The floor of a stove's firebox is covered with loose bricks 32 mm thick. Across the 596 mm between the steel side walls lie a 229 mm brick, a 114 mm one and another 229 mm one: 572 mm in all. The bricks must not wander sideways.

More bricks stand on end along the side walls, on top of the floor bricks. They are 32 mm thick, touch the wall and weigh up to 1.4 kg each. The row is 389 mm long. If the floor slides to one side, the standing bricks opposite lose their footing.

Fill the space along each wall. The part must go in by hand through the door opening, 440 x 250 mm, and come out when the floor is relined. It lies under the bricks' ash, out of the flames. Two per stove, 6,000 a year.

The spare width is 596 - 572 = 24 mm. If it all opened on one side, a standing brick would rest on only 8 mm of its 32 mm thickness. Its weight acts 16 mm from the wall, 8 mm short of that support, so only the wall would keep it from tipping.

A spacer along each wall prevents that. I fold a channel 9 mm wide from 1.5 mm DC01. Two of them use 18 mm and leave 6 mm of play in all, which is room to lay the bricks by hand.

The channel is 32 mm high, level with the floor bricks, so the standing bricks rest on it as well. Its open side faces the wall. At 389 mm it is as long as the row and passes the door opening. It is laser cut, folded, painted and laid in loose, so it comes out with the bricks.

The model, in CadQuery:

```python
"""Brick retainer. Spaces the floor bricks from the wall"""

import cadquery as cq

LIGHT_T = 1.5
BRICK_T = 32
NARROW = 83
MEDIUM = 102
RETAINER_W = 9
ROW = (NARROW, MEDIUM, MEDIUM, MEDIUM)

x = -RETAINER_W

# The inner bend radius is the sheet thickness
inside = (
    cq.Workplane("XY", origin=(x + LIGHT_T, 0, LIGHT_T))
    .box(RETAINER_W - LIGHT_T, sum(ROW), BRICK_T - 2 * LIGHT_T, centered=(False, True, False))
    .edges("|Y and <X")
    .fillet(LIGHT_T)
)

retainer = (
    cq.Workplane("XY", origin=(x, 0, 0))
    .box(RETAINER_W, sum(ROW), BRICK_T, centered=(False, True, False))
    .edges("|Y and <X")
    .fillet(2 * LIGHT_T)
    .cut(inside)
)

result = retainer
```
